Electricians lock a switch at OFF by passing a padlock through its lever and a fixed lug on the cover. Design the lug. Datum: the lever's pivot on the cover's top face, x towards the box's foot, y across, z up.

- Shackle: 7 mm.
- The lever's sloped part, 49 mm wide, starts 25 mm from the pivot and rises at 50 degrees. Beyond it the lever's underside is 35 mm above the cover. The lever swings 26 degrees each side of x, and the lug must stay clear.
- At OFF, an 8.5 mm hole in the slope is centred at (47.9, -5.6, 26.6). Its axis falls at 40 degrees, heading away from the pivot and 26 degrees towards -y.
- A 200 N pull at 87 mm, towards ON, moves the locked hole towards +y: 17.4 N m / 54.2 mm = 321 N on the lug.
- Indoors, 1,500 a year.

The lug has to meet a hole in a slope that swings past it. It therefore stands behind the slope: a foot on the cover, a 13 mm riser, then an ear leaning at the lever's own 50 degrees. The ear stays under the raised lever.

Its OFF hole is centred at (53.6, -8, 21.4), on the axis of the lever's hole and about 8 mm behind it. At 8.5 mm it leaves the 7 mm shackle room for the 20 degrees between the two faces. A matching hole at y 8 lines up at ON.

The lug is 30 mm wide. A forced lever pushes along that width, where thin sheet is stiff: 321 N x 21.4 mm = 6.9 N m gives about 30 MPa at the riser's base. It also pushes the shackle towards the 7.5 mm of metal between the holes, not towards the thinner outer edge.

The riser also twists, which is to be tested. The lug is 1.5 mm DC01, laser cut, bent, tumbled, spot welded and powder coated.

CAD program (build123d, mm):

```python
"""Padlock lug. The origin is at the riser's foot on the cover's top face, 46.5 mm from the lever's pivot along x."""

from math import cos, radians, sin
from build123d import *

SHEET = 1.5
STRIP = 1.2
LEVER_SLOPE = 50
LOCK_D = 8.5
CUT = Mode.SUBTRACT


def polar(r, angle):
    """A point at an angle clockwise from the sketch's up."""
    return r * sin(radians(angle)), r * cos(radians(angle))


def outline(*corners):
    """A polygon of (x, y) and rounded (x, y, radius) corners."""
    with BuildSketch() as s:
        Polygon(*[c[:2] for c in corners], align=None)
        for x, y, r in (c for c in corners if len(c) == 3):
            fillet(s.vertices().sort_by_distance((x, y, 0))[0], r)
    return s.sketch


def bent(t, *points, r=0):
    """The section of bent sheet about its middle line."""
    r = r or (2 * t if t <= STRIP else t)
    ways = [(Vector(b) - Vector(a)).normalized() for a, b in zip(points, points[1:])]
    sides = {1: [], -1: []}
    for point, a, b in zip(points, ways[:1] + ways, ways + ways[-1:]):
        mitre, turn = Vector(0, 0, 1).cross(a + b) * (t / 2 / (1 + a.dot(b))), a.cross(b).Z
        for side, corners in sides.items():
            x, y, _ = Vector(point) + mitre * side
            corners.append((x, y, r if turn * side > 0 else r + t) if abs(turn) > 1e-6 else (x, y))
    return outline(*sides[-1], *sides[1][::-1])


m, knee = SHEET / 2, Vector(0, 13)
with BuildPart() as p:
    with BuildSketch(Plane.XZ):
        add(bent(SHEET, (18, m), (0, m), knee, knee + Vector(polar(21, 90 - LEVER_SLOPE))))
    extrude(amount=15, both=True)
    with Locations(Pos(Z=knee.Y) * Rot(Y=-LEVER_SLOPE) * Pos(X=11)), GridLocations(0, 16, 1, 2):
        Cylinder(LOCK_D / 2, 2 * SHEET, mode=CUT)

result = p.part
```
